The robot's arm has to stand on two rails of 20 mm slotted profile, and its foot is much narrower than their spacing. Bridge the gap.

Datum is the arm's upright axis, at the level of the rails' tops.
- Rails: run fore and aft, centred 150 mm to each side, 6 mm slots for M5 nuts.
- On the rails, washers of other screws reach up to 56 mm behind the axis, and posts begin 80 mm ahead of it.
- Arm foot: 110 mm across, 52 mm bore, four 6.6 mm holes on a 97 mm circle at 45 degrees to the rails, 8 mm thick there. Its underside must be 8 mm above the rails.

The stretched arm tips its foot with 28 N m in any direction, 42 N m at peak. Five a year.

The foot's height leaves 8 mm, so a flat 8 mm plate of 6061 bridges the rails. It is laser-cut, then drilled and tapped in a jig, and left bare. It needs no bends or welds that could tilt the arm.

The plate is 320 mm long, over the full width of both rails, and 110 mm wide, which keeps 1 mm clear of the washers behind. A 52 mm hole continues the foot's bore.

With the arm out sideways, half the moment goes to each rail. Beside the bore 58 mm of width remain: at peak, 21,000 / (58 x 8² / 6) = 34 MPa, low for this alloy.

With the arm forward, the M5 screws hold it. They stand 40 mm ahead of the axis and 40 mm behind, so each of a pair takes 42 / 0.08 / 2 = 263 N. The foot's four M6 threads go right through the plate, so no nuts have to be held below.

CAD program (CadQuery, mm):

```python
"""Arm adapter."""

import cadquery as cq

CLEAR = {2: 2.4, 2.5: 2.9, 3: 3.4, 4: 4.5, 5: 5.5, 6: 6.6, 8: 9.0}  # ISO 273, medium
EDGE_BREAK = 0.3  # brushed onto the open edges of sheet that is too long for the tumbler
PROFILE = 20
RAIL_X = 150
CROSS_L, CROSS_T = 2 * RAIL_X + PROFILE, 8  # plates that lie across the rails
ADAPTER_W = 110
ADAPTER_SCREW_Y = (-40, 40)
FOOT_PCD = 97
FOOT_BORE = 52


def rail_holes(ys):
    return [(side * RAIL_X, y) for side in (1, -1) for y in ys]


ADAPTER_HOLES = rail_holes(ADAPTER_SCREW_Y)

adapter_blank = (
    cq.Workplane("XY")
    .box(CROSS_L, ADAPTER_W, CROSS_T, centered=(True, True, False))
    .edges("|Z")
    .fillet(6)
    .faces(">Z")
    .workplane(origin=(0, 0, 0))
    .hole(FOOT_BORE)
)

# Cut edges broken on both faces, but for those of the screw holes
adapter = adapter_blank.faces("|Z").edges().chamfer(EDGE_BREAK)

result = (
    adapter.faces(">Z")
    .workplane(origin=(0, 0, 0))
    .pushPoints(ADAPTER_HOLES)
    .hole(CLEAR[5])
    .faces(">Z")
    .workplane(origin=(0, 0, 0))
    .polarArray(FOOT_PCD / 2, 45, 360, 4)
    .hole(6)
)
```
